All the thrust of an actuator's screw ends in this block: 1,345 N at worst, either way. Datum: the screw's axis and the block's rear face, z = 0. The front face is at z = 29.4.

- Matched bearing pair, 22 mm outside and 14 mm long, starting at z = 3.4. A ring threaded M24 x 1, 8 mm long, clamps it from the front; the ring's first 2.4 mm are a plain nose, 21.5 mm across.
- A 13 mm hexagon nut below the bearings, from z = 2.2 backward, is turned with a deep socket.
- Soft stop in front of the ring: 26 mm seat, 4 mm thick. A 22 mm ball nut comes down to it.
- Body in front: 29 mm bore, to be centred.
- Belt housing behind: 30 mm bore through a 3.5 mm wall; M3 screws at x = -4, y = ±17.4; a 3 mm dowel at x = 18.2; 0.5 mm gasket.
- Four M6 bolts pass on a 32.5 mm square.

It may be 47.6 mm square. 800 a year.

Screw and body must share one axis, or the ball nut binds. So the bearing seat, the ring's thread and the 28.94 mm spigot for the body are cut in one set-up. I mill the block from 6061 bar, 46.5 mm square, which leaves room for the bolts. It is anodised black with masking.

The bearings rest on a shoulder with a 19.5 mm opening. Allowing for the 0.3 mm chamfer of the outer ring, that leaves 61 mm² under it, and 1,345 / 61 = 22 N/mm². The opening, and the 23 mm room behind it, let the socket reach the nut.

In front the bore grows in steps: 22 mm for the bearings, M24 x 1 for the ring, 26 mm for the stop. Bearings, ring and stop therefore go in from one side. The last step leaves the spigot 1.5 mm of wall, which only has to centre.

A 29.9 mm boss centres the belt housing. The dowel is pressed in, and the M3 threads are 8 mm deep. A 0.4 mm rebate round the rear face holds the gasket.

The part in build123d (millimetres):

```python
"""Bearing housing."""

from math import radians, tan
from build123d import *

BOLT_SQUARE = 32.5  # ISO 15552 size 32: four M6
PITCH = {3: 0.5, 4: 0.7, 5: 0.8, 6: 1}
CLEARANCE = {3: 3.4, 4: 4.5, 5: 5.5, 6: 6.6}
FINE = 1  # pitch of the fine threads inside
EDGE = 0.4
LEAD_IN = 0.5
TAP_ROOM = 1.5  # the ring's thread stops so far in front of the bearings
GASKET_GAP = 0.4
REBATE = 2.6
REBATE_R = 1
FLANGE_T = 10
CAP_W, CAP_R = 46.5, 2
REAR_CAP_T = 8
BOSS_D = 29.9
BLOCK_T = 29.4
SPIGOT_H, BLOCK_SPIGOT = 2.5, 3  # into the body, and into the belt housing
BODY_BORE = 29  # in the body; takes the front spigot
SPIGOT_D = BODY_BORE - 0.06
HOUSING_T = 29.4
HOUSING_SCREWS = [(-4, 17.4), (-4, -17.4)]  # M3, hold the belt housing to the bearing housing
HOUSING_TAPPED = 8
HOUSING_DRILLED = 9
DOWEL_X = 18.2
DOWEL_D = 3
DOWEL_PRESS = 0.02
DOWEL_REAMED, DOWEL_PILOT, DOWEL_DRILLED = 6.5, 2.8, 7.5  # in the bearing housing
DOWEL_LEAD_IN = 0.3
BEARING_D = 22
BEARING_W = 7
BEARING_SHOULDER, SHOULDER_D, NUT_ROOM_D = 3.4, 19.5, 23
RETAINER_THREAD = 24
RETAINER_H = 8
BUMPER_D = 26
Z_REAR_CAP = FLANGE_T
Z_HOUSING = Z_REAR_CAP + REAR_CAP_T
Z_PLATE = Z_HOUSING + HOUSING_T
Z_BLOCK = Z_PLATE
Z_BEARINGS = Z_BLOCK + BEARING_SHOULDER
Z_RETAINER = Z_BEARINGS + 2 * BEARING_W
Z_REAR_BUMPER = Z_RETAINER + RETAINER_H
SEAT_TOP = Z_RETAINER - Z_BLOCK
BUMPER_SEAT = Z_REAR_BUMPER - Z_BLOCK
THREAD_END = SEAT_TOP + TAP_ROOM
BASE = (Align.CENTER, Align.CENTER, Align.MIN)
CUT = Mode.SUBTRACT
POINT = tan(radians(31))  # height of a 118 degree drill point for each mm of radius


def grid(w, h, x=0):
    """Four places on a rectangle."""
    return [(x + i * w / 2, j * h / 2) for i, j in ((1, 1), (-1, 1), (-1, -1), (1, -1))]


BOLTS = grid(BOLT_SQUARE, BOLT_SQUARE)
BLOCK_LAND = (CAP_W - 2 * REBATE, CAP_W - 2 * REBATE, REBATE_R)


def half_section(*points):
    """Half the section of a round piece, through points (diameter, z)."""
    with BuildSketch(Plane.XZ) as section:
        Polygon(*[(d / 2, z) for d, z in points], align=None)
    return section.sketch


def slab(w, h, r, z=0, x=0):
    with BuildSketch(Plane.XY.offset(z)) as outline:
        with Locations((x, 0)):
            RectangleRounded(w, h, r)
    return outline.sketch


def discs(d, places=((0, 0),), z=0):
    with BuildSketch(Plane.XY.offset(z)) as circles:
        with Locations(*places):
            Circle(d / 2)
    return circles.sketch


def tapped_hole(d, tapped, drilled):
    """A blind thread from z = 0 upward."""
    core = d - PITCH[d]
    with BuildPart() as hole:
        revolve(half_section((0, 0), (d, 0), (d, tapped), (core, tapped), (core, drilled), (0, drilled + core / 2 * POINT)))
    return hole.part


def dowel_hole(d, depth):
    """A blind hole from z = 0 upward, with a lead-in."""
    with BuildPart() as hole:
        revolve(half_section((0, 0), (d + 2 * DOWEL_LEAD_IN, 0), (d, DOWEL_LEAD_IN), (d, depth), (0, depth + d / 2 * POINT)))
    return hole.part


def rims(part, *heights):
    """The outer edges of the level faces at these heights."""
    return [e for z in heights for f in part.faces().filter_by(Plane.XY) if abs(f.center().Z - z) < 1e-6 for e in f.outer_wire().edges()]


top, core = BLOCK_T + SPIGOT_H, RETAINER_THREAD - FINE
with BuildPart() as block:
    extrude(slab(CAP_W, CAP_W, CAP_R, GASKET_GAP), BLOCK_T - GASKET_GAP)
    chamfer(rims(block, GASKET_GAP, BLOCK_T), EDGE)
    extrude(slab(*BLOCK_LAND), GASKET_GAP)
    extrude(discs(SPIGOT_D, z=BLOCK_T), SPIGOT_H)
    extrude(discs(BOSS_D), -BLOCK_SPIGOT)
    chamfer(rims(block, -BLOCK_SPIGOT, top), LEAD_IN)
    revolve(half_section(  # room for the lock nut's socket, shoulder, bearing seat, retainer thread and bumper seat
        (0, -BLOCK_SPIGOT), (NUT_ROOM_D, -BLOCK_SPIGOT), (NUT_ROOM_D, 0), (SHOULDER_D, 0), (SHOULDER_D, BEARING_SHOULDER), (BEARING_D, BEARING_SHOULDER),
        (BEARING_D, SEAT_TOP - LEAD_IN), (core, SEAT_TOP), (core, THREAD_END), (RETAINER_THREAD, THREAD_END), (RETAINER_THREAD, BUMPER_SEAT),
        (BUMPER_D, BUMPER_SEAT), (BUMPER_D, top - LEAD_IN), (BUMPER_D + 2 * LEAD_IN, top), (0, top)), mode=CUT)
    extrude(discs(CLEARANCE[6], BOLTS), BLOCK_T, mode=CUT)
    with Locations(*HOUSING_SCREWS):
        add(tapped_hole(3, HOUSING_TAPPED, HOUSING_DRILLED), mode=CUT)
    with Locations((DOWEL_X, 0)):
        add(dowel_hole(DOWEL_PILOT, DOWEL_DRILLED), mode=CUT)
        Cylinder((DOWEL_D - DOWEL_PRESS) / 2, DOWEL_REAMED, align=BASE, mode=CUT)

result = block.part
```
